A walking toy carries its motor and gear unit under a flat deck, and this part holds the unit up; a child fits it from below without tools. Measured from the drive shaft's axis at mid-width, the unit is 9 mm wide to each side and its underside lies 14 mm down, while the deck runs from 11.5 to 13.5 mm up and has two slots, each from 9.2 to 12.2 mm out and 10.4 mm long fore and aft. The unit's weight and the stalled drive together pull down with about 3 N, use is indoors, and 100,000 are needed a year.

The part must pass through two slots, spring out and then carry 3 N. I make it a U-shaped strap of ABS, 10 mm wide and 1.4 mm thick, that runs under the unit and up both sides.

The legs start 9.1 mm from the middle and splay until their outer faces reach 12.2 mm, the slots' outer edge. There a barb reaches 1.4 mm over the deck, with 0.2 mm of play above it. Leg and barb together measure 2.8 mm, so they pass the 3 mm slot once the leg has sprung 1.4 mm inward. Over a leg 27.7 mm long that strains it by 1.5 × 1.4 × 1.4/27.7² = 0.4 %, which ABS takes again and again. A slope on each barb pushes the leg inward as the child presses.

The whole shape is one outline, moulded on edge with 0.6° of draft, so the barbs need no slides.

The part in CadQuery (millimetres):

```python
"""Gearbox clip. Lies in the yz plane; the legs splay, so that they can spring inward through the slots."""

import math

import cadquery as cq

FINE_DRAFT = 0.6
PLAY = 0.2  # between barbs and deck; half as much on each side of the unit
LEAD_IN = 0.3
EDGE_R = 0.5
PEG_AT = (8, 13.5)
DECK_TOP, DECK_T = PEG_AT[1], 2
DECK_UNDER = DECK_TOP - DECK_T
CLIP_W = 10
CLIP_SLOT_Y = (9.2, 12.2)
CLIP_T, CLIP_BARB, CLIP_HOOK_H = 1.4, 1.4, 3.4
BOX_Y = (-14, DECK_UNDER)
BOX_HALF_W = 9

foot, outer, ledge, hook = BOX_HALF_W + PLAY / 2, CLIP_SLOT_Y[1], DECK_TOP + PLAY, DECK_TOP + CLIP_HOOK_H
side = [(foot, BOX_Y[0]), (outer - CLIP_T, DECK_UNDER), (outer - CLIP_T, hook), (outer - LEAD_IN, hook), (outer + CLIP_BARB, ledge + EDGE_R), (outer + CLIP_BARB, ledge), (outer, ledge), (outer, DECK_UNDER), (foot + CLIP_T, BOX_Y[0] - CLIP_T)]
points = [(-y, z) for y, z in side] + side[::-1]
profile = (
    cq.Sketch()
    .polygon(points + points[:1])
    .vertices("<Y")
    .fillet(CLIP_T + 1)
    .reset()
    .vertices(cq.selectors.BoxSelector((-foot - 0.1, BOX_Y[0] - 0.1, -1), (foot + 0.1, BOX_Y[0] + 0.1, 1)))
    .fillet(1)
    .reset()
)

# each half narrows from the middle plane to its end face
outline = profile.faces().val().outerWire()
inset = CLIP_W / 2 * math.tan(math.radians(FINE_DRAFT))
end = outline.offset2D(-inset, "intersection")[0].translate(cq.Vector(0, 0, CLIP_W / 2))
half = cq.Solid.makeLoft([outline, end], True).moved(cq.Plane.named("YZ").location)

result = cq.Workplane(obj=half).mirror("YZ", union=True)
```
